A drone's camera and its three-axis mount, 0.4 kg together, should hang from the aircraft without feeling the rotors' vibration. Your part joins the mount's top motor to four soft dampers.

Use the motor's axis as datum. The dampers stand on the deck on a 44 mm square round it and are 10 mm high. Each ends in a neck 6 mm across with a 9 mm lip, made to snap into thin sheet. The motor is 35 mm across and hangs below, through an opening in the deck. It has four M2.5 threads on a 19 mm circle, at 45° to the square's sides. Camera leads come up through its hollow shaft in a bush for an 11 mm hole.

A hard landing reaches 3 g. The part has to float freely, so keep it light and inside a 60 mm square: 20 mm behind the motor's axis it passes through an opening 66 mm wide in the aircraft's upright front panel, which leaves 3 mm on each side. 150 a year.

Everything this part touches lies in one plane, so a flat laser-cut sheet is enough. 7075 at 1.21 mm is stiff for its mass and thin enough to snap into the dampers' necks.

The middle is a 32 mm square under the motor's screws, with four 2.9 mm holes and the 11 mm hole for the bush. From it an arm 14 mm wide runs to each damper and ends in a round ear with a 6 mm hole. The sheet between the arms is left out, which saves mass. The inner corners are rounded to 4 mm.

At 3 g the camera pulls with 0.4 x 9.81 x 3 = 12 N, or 3 N on each arm. The damper is 21.6 mm beyond the motor's screw, so the bending moment is 65 N mm. Over a section modulus of 3.4 mm³ that is 19 MPa, far below what 7075 bears.

CAD program (FreeCAD, mm):

```python
"""Gimbal plate."""

import math
import FreeCAD as App
import Part
from FreeCAD import Vector

QUARTERS = [(1, 1), (-1, 1), (-1, -1), (1, -1)]
M25_CLEAR = 2.9
PLATE_T = 1.21
DAMPER_NECK = 6
TRAY_EAR_R = 7
GIMBAL_DAMPERS = 44
GIMBAL_PCD = 19
LINK_W = 32
LINK_CABLE_HOLE = 11


def polar(r, angle):
    return r * math.cos(math.radians(angle)), r * math.sin(math.radians(angle))


def grid(x, y):
    """The corners of a rectangle x by y about the origin."""
    return [(sx * x / 2, sy * y / 2) for sx, sy in QUARTERS]


def cross(pcd, start=0):
    return [polar(pcd / 2, start + 90 * k) for k in range(4)]


GIMBAL_SCREWS = cross(GIMBAL_PCD, 45)


def slot(length, r, angle):
    """A plate with round ends, length between their centres, turned by angle."""
    c = length / 2
    outline = Part.Wire([
        Part.LineSegment(Vector(-c, -r, 0), Vector(c, -r, 0)).toShape(),
        Part.Arc(Vector(c, -r, 0), Vector(c + r, 0, 0), Vector(c, r, 0)).toShape(),
        Part.LineSegment(Vector(c, r, 0), Vector(-c, r, 0)).toShape(),
        Part.Arc(Vector(-c, r, 0), Vector(-c - r, 0, 0), Vector(-c, -r, 0)).toShape(),
    ])
    solid = Part.Face(outline).extrude(Vector(0, 0, PLATE_T))
    return solid.rotated(Vector(0, 0, 0), Vector(0, 0, 1), angle)


def damped_plate(pitch, middle):
    """A square with an arm to each of four dampers."""
    plate = Part.makeBox(middle, middle, PLATE_T, Vector(-middle / 2, -middle / 2, 0))
    arms = [slot(math.hypot(pitch, pitch), TRAY_EAR_R, angle) for angle in (45, 135)]
    plate = plate.multiFuse(arms).removeSplitter()
    # upright edges where the arms leave the square
    corners = [
        e for e in plate.Edges
        if e.BoundBox.ZLength > PLATE_T / 2
        and abs(max(abs(e.CenterOfMass.x), abs(e.CenterOfMass.y)) - middle / 2) < 0.01
    ]
    plate = plate.makeFillet(4, corners)
    necks = [Part.makeCylinder(DAMPER_NECK / 2, PLATE_T, Vector(x, y, 0)) for x, y in grid(pitch, pitch)]
    return plate.cut(necks)


def motor_face():
    """The holes at either end of a gimbal motor."""
    holes = [Part.makeCylinder(LINK_CABLE_HOLE / 2, PLATE_T)]
    for x, y in GIMBAL_SCREWS:
        holes.append(Part.makeCylinder(M25_CLEAR / 2, PLATE_T, Vector(x, y, 0)))
    return holes


plate = damped_plate(GIMBAL_DAMPERS, LINK_W)
plate = plate.cut(motor_face())

result = plate
Part.show(result)
```
